This plate closes the bottom of a small four-wheeled robot and carries its drives. Positions are in mm from the point midway between the axles, x sideways, y to the rear.

- It lies inside a welded shell, 144 × 246 inside with 23 mm corners, centred at y = -2.
- The shell's M3 threads stand above the plate at (±63.5, -52) and (±18, 112.5), and may be 0.4 off place.
- Four motor brackets stand on top, with M3 threads at x = ±52 and ±61, y = ±67 and ±93.
- Four pillars with M3 threads stand at (±63.5, 16) and (±6, 106.5). Each side pillar presses down with up to 40 N.
- A battery block of 106 × 62, centred at y = -13, passes through from below and needs 6 mm of travel to the rear. Its plug stands out behind it to y = 32 and makes the same moves, and the plug's leads need room behind that.
- The battery's hatch is held from below by M3 screws at (±44, ±52), often undone.
- Indoor use; 1,000 a year.

Everything here lies in one plane, so I cut the plate by laser from 2 mm 5052-H32 and anodise it. Its outline of 142.8 × 244.8 leaves 0.6 mm all round for the shell's weld and bends.

The battery opening is 108 × 92. It leaves a strip 17.4 mm wide on each side, and that is the weak place. With 40 N from a pillar between brackets 134 mm apart, the strip sees 40 × 83 × 51 / 134 = 1,260 N mm. Across the pillar's hole 14 mm of width remain, a modulus of 9.3 mm³, so the stress is 135 MPa. The alloy yields above 160.

Bracket and pillar holes are 3.4 mm. The four for the shell are 4 mm, to take up its error. The hatch screws are undone often and 2 mm of aluminium holds a poor M3 thread, so those four holes are 4.2 mm, for self-clinching steel nuts.

CAD program (OpenSCAD, mm):

```openscad
// Floor plate.

$fn = 96;

SIDES = [1, -1];
SHEET = 2;
CLEAR_M3 = 3.4;
WIDE_M3 = 4;
CLINCH_HOLE = 4.2;
BODY_W = 148;
BODY_L = 250;
BODY_R = 25;
BODY_Y = -2;  // the body's middle, from the middle between the axles
TAIL_Y = BODY_Y + BODY_L / 2;
PLATE_GAP = 0.6;  // all round this plate, inside the welded and coated shell
TAB_Y = -52;
TAB_X = 18;
TAB_SCREW = 10.5;
TAB_SCREWS = mirrored([[BODY_W / 2 - TAB_SCREW, TAB_Y], [TAB_X, TAIL_Y - TAB_SCREW]]);
UPPER_REAR = 117;
LEG_Y = 16;
FOOT_SCREW = 10.5;
REAR_SCREW_X = 6;
FOOT_SCREWS = mirrored([[BODY_W / 2 - FOOT_SCREW, LEG_Y], [REAR_SCREW_X, UPPER_REAR - FOOT_SCREW]]);
WHEELBASE = 160;
MOTOR_X = 69;
BRACKET_SCREWS = [for (x = [-8, -17], y = [-13, 13]) [x, y]];  // from the motor's face and axle
BAY_W = 108;
BAY_L = 92;
BAY_R = 3;
HATCH_SCREW_X = 44;
HATCH_SCREW_Y = 52;

function mirrored(points) = [for (p = points, s = SIDES) [s * p[0], p[1]]];

FLOOR_SCREWS = mirrored([for (end = SIDES, p = BRACKET_SCREWS) [MOTOR_X + p[0], end * WHEELBASE / 2 + p[1]]]);
HATCH_SCREWS = mirrored([for (s = SIDES) [HATCH_SCREW_X, s * HATCH_SCREW_Y]]);

module rounded_rectangle(w, l, r) {
    offset(r = r)
        square([w - 2 * r, l - 2 * r], center = true);
}

module body_plan(inset) {
    translate([0, BODY_Y])
        rounded_rectangle(BODY_W - 2 * inset, BODY_L - 2 * inset, BODY_R - inset);
}

module holes(places, diameter) {
    for (p = places)
        translate(p)
            circle(d = diameter);
}

module floor_plan() {
    difference() {
        body_plan(SHEET + PLATE_GAP);
        rounded_rectangle(BAY_W, BAY_L, BAY_R);
        holes(concat(FLOOR_SCREWS, FOOT_SCREWS), CLEAR_M3);
        holes(TAB_SCREWS, WIDE_M3);
        holes(HATCH_SCREWS, CLINCH_HOLE);
    }
}

linear_extrude(height = SHEET)
    floor_plan();
```
